- A gear in a small toy gearbox that must slip, either way, when a child forces the output.
- Datum: gear axis, z = 0 at the lower face.
- Driven by a 12-tooth pinion, module 0.5, 20°, shifted out by 0.3 module, 15 mm away, covering z = −3.1 to 4.5; ratio 4:1.
- Drives a nylon pinion on the same axis. Its head is a star 8.8 mm across, z = 0 to 2, with 12 grooves 0.37 mm deep and flanks at 30° to the tangent. A 3.6 mm journal goes on to z = 3.
- The next part on the pin starts at z = 3.2.
- Slip torque 0.035 N m; about 140 rpm in use.
- Greased, indoors; 400,000 a year.

Slipping can be built into the gear itself if the material is springy and slides well, so it is one acetal moulding with no separate spring. It has 48 teeth, 3 mm wide, on a rim 1.4 mm thick.

Two bars cross the rim, each 0.8 mm thick, 3 mm wide and 16.7 mm long. Each has one tooth that sits in the star and must rise 0.35 mm to pass. As a beam fixed at both ends, a bar then pushes with 192 × 2700 × 0.128 / 16.7³ × 0.35 = 5 N. On 30° flanks with friction of 0.2, two teeth at 4.2 mm radius give 2 × 5 × 0.88 × 4.2 = 37 N mm, close to the target. Bending stress is 12 × 2700 × 0.8 × 0.35 / 16.7² = 33 MPa, which acetal bears. The slip torque is still to be tested.

A separate web, 1 mm thick, centres the wheel on the journal, so the bars only act as springs.

The model, in CadQuery:

```python
"""Clutch wheel. Two spring bars hold a tooth each in the pinion's star. They should let go either way at 0.035 N m on this wheel, before the motor stalls."""

import math
import cadquery as cq

MODULE = 0.5
GEAR_TEETH = 48
SHIFT, BACKLASH = 0.3, 0.1  # in modules: pinions are shifted out and wheels in; backlash comes off each gear
FACE = 3
CLUTCH_R, CLUTCH_DEPTH, CLUTCH_FLANK, CLUTCH_BAR, CLUTCH_WEB, CLUTCH_JOURNAL = 4.4, 0.35, 30, 0.8, 1, 3.6


def polar(length, angle):
    return length * math.cos(math.radians(angle)), length * math.sin(math.radians(angle))


def teeth(module, count, width):
    """Involute spur teeth of 20 degrees, with a tooth on +X."""
    pitch, angle = module * count / 2, math.radians(20)
    shift = -SHIFT
    base, root, tip = pitch * math.cos(angle), pitch + (shift - 1.25) * module, pitch + (shift + 1) * module
    middle = (2 * base + tip) / 3

    def half(r):
        roll = math.acos(min(base / r, 1))
        return math.degrees((math.pi / 2 + 2 * shift * math.tan(angle) - BACKLASH) / count + math.tan(angle) - angle - math.tan(roll) + roll)

    def spot(r, way, tooth):
        return polar(r, 360 * tooth / count + way * half(r))

    outline = cq.Workplane("XY").moveTo(*spot(root, -1, 0))
    for k in range(count):
        outline = (
            outline.lineTo(*spot(base, -1, k))
            .threePointArc(spot(middle, -1, k), spot(tip, -1, k))
            .lineTo(*spot(tip, 1, k))
            .threePointArc(spot(middle, 1, k), spot(base, 1, k))
            .lineTo(*spot(root, 1, k))
            .lineTo(*spot(root, -1, k + 1))
        )
    return outline.close().extrude(width)


def clutch_tooth():
    """A tooth on +Y that points at the axis."""
    tip, high = CLUTCH_R - CLUTCH_DEPTH, 0.8
    foot = 0.1 + high / math.tan(math.radians(CLUTCH_FLANK))
    return (
        cq.Workplane("XY")
        .polyline([(-0.1, tip), (0.1, tip), (foot, tip + high), (-foot, tip + high)])
        .close()
        .extrude(FACE)
    )


inner = CLUTCH_R + 0.3
bars = cq.Workplane("XY").rarray(1, 2 * inner + CLUTCH_BAR, 1, 2).rect(20, CLUTCH_BAR).extrude(FACE)
opening = (
    cq.Workplane("XY")
    .circle(9.8)
    .extrude(FACE)
    .cut(bars)
    .cut(clutch_tooth())
    .cut(clutch_tooth().rotate((0, 0, 0), (0, 0, 1), 180))
)
web = (
    cq.Workplane("XY")
    .workplane(offset=FACE - CLUTCH_WEB)
    .rect(20, 6)
    .circle(CLUTCH_JOURNAL / 2 + 0.05)
    .extrude(CLUTCH_WEB)
)

result = teeth(MODULE, GEAR_TEETH, FACE).cut(opening).union(web)
```
